Left end of a tilting shoe rack. It joins flap, floor and divider, and carries the pivot and the stop. Datum: the axis on its outer face; (rearward, up) in mm.

- Pivot: fixed nylon bush, bore 14 (up to 0.3 less once pressed in), 14 long, starting 0.5 outside the face; 770 N.
- Stop: rubber sleeve, bore 13, 9 long, centred 117 from the axis, 58° below horizontal; 490 N.
- Flap: rear face at -10; 3.5 mm screws 16 inboard, at heights -60, 50 and 160.
- Floor and divider: 12 mm boards, square to each other, leaning back 15°. The floor's underside and the divider's rear meet at (76, -124). Their ends take 3 mm screws at (21, -103), (52, -111) and (115, 42). The divider slides in last, from above.
- Cabinet back: at 152. It must clear this through 58° of opening.
- No gaps for fingers.
- 40,000 a year.

Pegs, pockets and screw tabs in one piece, 40,000 times a year, point to injection moulding, here in ABS. A closed 3 mm web gives fingers no window. Ribs of 2.2 mm and a 12 mm rim stiffen it. The thickest spots are where the pivot's hub merges with the rim at the flap, about 5.4 mm, and where the stop's hub meets the board ribs, about 5 mm; the bush and the sleeve hide any sink marks there.

Both pegs are 13.6 mm across, which leaves play in the bush even when its bore has closed, and stretches the sleeve tight. A 9 mm core, which widens inward with its draft, keeps their walls near 2.2 mm. At the pivot peg's root, 770 N at 7 mm gives 28 MPa, about two thirds of ABS's yield.

The floor sits in a pocket. The divider's groove is 12.6 mm wide and open at the top, so the board slides in. The open flap pulls hardest on the upper two tabs, so ribs tie these to the front spoke.

The outline is a fan of 185 mm radius, cut off along the floor and the divider. Its rounded heel passes the cabinet's back with about 5 mm to spare. Walls have 1° of draft; the tab holes need a slide.

CAD program (build123d, mm):

```python
"""Bracket left. Fan-shaped rack end, outer face at z = 0: x runs rearward from the axis, y up. The web is closed, so that no finger is caught at the side's edge."""

from math import radians, tan
from build123d import *

flap_t = 15
screw_hole = 4
small_hole = 3.2
small_head = 6
pivot_y = 25
stop_r = 117
stop_angle = -58
peg_d, peg_bore, peg_lead, pivot_peg, stop_peg = 14, 9, 1, 13, 10.5
peg_play = 0.4
groove_play = 0.6
fan_r, lean, heel_back, heel_low = 185, 15, 108, 102
web, rib, root_r, rim_h, mould_draft = 3, 2.2, 0.5, 12, 1
spoke_angles = (-180, -85, stop_angle, -25, 10, 45, 80)
tab_t, tab_w, tab_h, tab_hole_h, tab_heights = 4, 24, 26, 16, (-60, 50, 160)
rack_t, floor_w, divider_h = 12, 82, 230
floor_screws = (-16, 16)
divider_screws = (40,)
RIGHT = (1, 0, 0)
ON_BASE = (Align.CENTER, Align.CENTER, Align.MIN)
hands = (-1, 1)                          # signs for the ribs at a tab's lower and upper edges
flap_face = flap_t - pivot_y
groove_w = rack_t + groove_play
groove_low = 2 * rib + groove_w
stop_at = Vector(stop_r, 0).rotate(Axis.Z, stop_angle)
pegs = [(Pos(0, 0), pivot_peg), (Pos(stop_at), stop_peg)]
peg_taper = tan(radians(mould_draft / 2))
heel = Rot(0, 0, -lean) * Pos(heel_back, -heel_low)
floor_in_bracket = heel * Pos(-2 * rib - floor_w / 2, rib + rack_t / 2)
divider_in_bracket = heel * Pos(-rib - rack_t / 2, groove_low + divider_h / 2) * Rot(0, 0, 90)
rack_screws = [floor_in_bracket * Pos(x, 0) for x in floor_screws] + [divider_in_bracket * Pos(x, 0) for x in divider_screws]


def at(point, normal, x_dir=None):
    return Plane(point, x_dir=x_dir, z_dir=normal).location


def bore(places, d, deep):
    with Locations(*places):
        Hole(d / 2, deep)


def peg_cores():
    """The pegs' bores, which run on through web and hubs."""
    return [place * Pos(0, 0, -length) * Cone(peg_bore / 2, peg_bore / 2 + (length + rim_h) * peg_taper, length + rim_h, align=ON_BASE) for place, length in pegs]


big, peg_r, cores = 2 * fan_r, (peg_d - peg_play) / 2, peg_cores()
with BuildSketch() as outline:
    Circle(fan_r)
    with Locations(heel):
        Rectangle(big, big, align=(Align.MAX, Align.MIN), mode=Mode.INTERSECT)
    with Locations((flap_face, 0)):
        Rectangle(big, big, align=(Align.MIN, Align.CENTER), mode=Mode.INTERSECT)
    fillet(outline.vertices().sort_by(Axis.Y)[0], 2 * rib)
    fillet(outline.vertices().sort_by(Axis.X)[-1], 1)
inside = offset(outline.sketch, -rib)
with BuildSketch() as cells:         # between rim, hubs, spokes and board ribs
    add(inside)
    with Locations(heel):
        Rectangle(big, groove_low, align=(Align.MAX, Align.MIN), mode=Mode.SUBTRACT)
        Rectangle(groove_low, big, align=(Align.MAX, Align.MIN), mode=Mode.SUBTRACT)
    with Locations(*[Rot(0, 0, a) for a in spoke_angles]):
        Rectangle(big, rib, align=(Align.MIN, Align.CENTER), mode=Mode.SUBTRACT)
    with Locations(*[place for place, _ in pegs]):
        Circle(peg_d / 2, mode=Mode.SUBTRACT)
    for y in [up + s * (tab_w - rib) / 2 for up in tab_heights[1:] for s in hands]:
        with Locations((flap_face, y)):  # ribs tie the upper tabs, which the open flap pulls on, to the front spoke
            Rectangle(y / tan(radians(spoke_angles[-1])) - flap_face, rib, align=(Align.MIN, Align.CENTER), mode=Mode.SUBTRACT)
hollows = [offset(offset(cell, -1), 1) for cell in cells.faces()]
with BuildSketch() as pockets:       # for the floor, and the divider's groove, open at the top
    add(inside)
    with Locations(heel):
        Rectangle(big, groove_low - rib, align=(Align.MAX, Align.MIN), mode=Mode.INTERSECT)
    with Locations(heel * Pos(-rib, groove_low)):
        Rectangle(groove_w, big, align=(Align.MAX, Align.MIN))
with BuildPart() as bracket:
    with BuildSketch(Plane.XY.offset(web)):
        add(outline.sketch)
        add([*hollows, pockets.sketch], mode=Mode.SUBTRACT)
    extrude(amount=rim_h - web)
    with Locations(*[(flap_face, y, web) for y in tab_heights]):
        Box(tab_t, tab_w, tab_h - web, align=(Align.MIN, Align.CENTER, Align.MIN))
    walls = bracket.faces().filter_by(lambda f: abs(f.normal_at().Z) < 0.1 and f.center().X > flap_face + 0.1)
    draft(walls, Plane.XY.offset(web), mould_draft)
    fillet(bracket.edges().filter_by(Axis.X).group_by(Axis.Z)[-1], tab_t)
    extrude(outline.sketch, web)
    floors = bracket.faces().filter_by(Plane.XY).filter_by_position(Axis.Z, web, web)
    fillet(floors.filter_by(lambda f: min(map(f.distance_to, hollows)) < web + 0.1).edges(), root_r)  # rib roots
    for place, length in pegs:
        with Locations(place * Pos(0, 0, -length)):
            Cone(peg_r - length * peg_taper, peg_r, length, align=ON_BASE)
    rings = bracket.edges().filter_by(GeomType.CIRCLE).filter_by(lambda e: e.is_closed)
    fillet(rings.filter_by_position(Axis.Z, 0, 0), root_r)
    chamfer(bracket.edges().filter_by(GeomType.CIRCLE).filter_by_position(Axis.Z, -pivot_peg, -stop_peg), peg_lead)
    add(cores, mode=Mode.SUBTRACT)
    bore([at((flap_face, y, tab_hole_h), RIGHT) for y in tab_heights], screw_hole, tab_t)
    with Locations(*[place * Rot(180, 0, 0) for place in rack_screws]):
        CounterSinkHole(small_hole / 2, small_head / 2, web, 90)

result = bracket.part
```
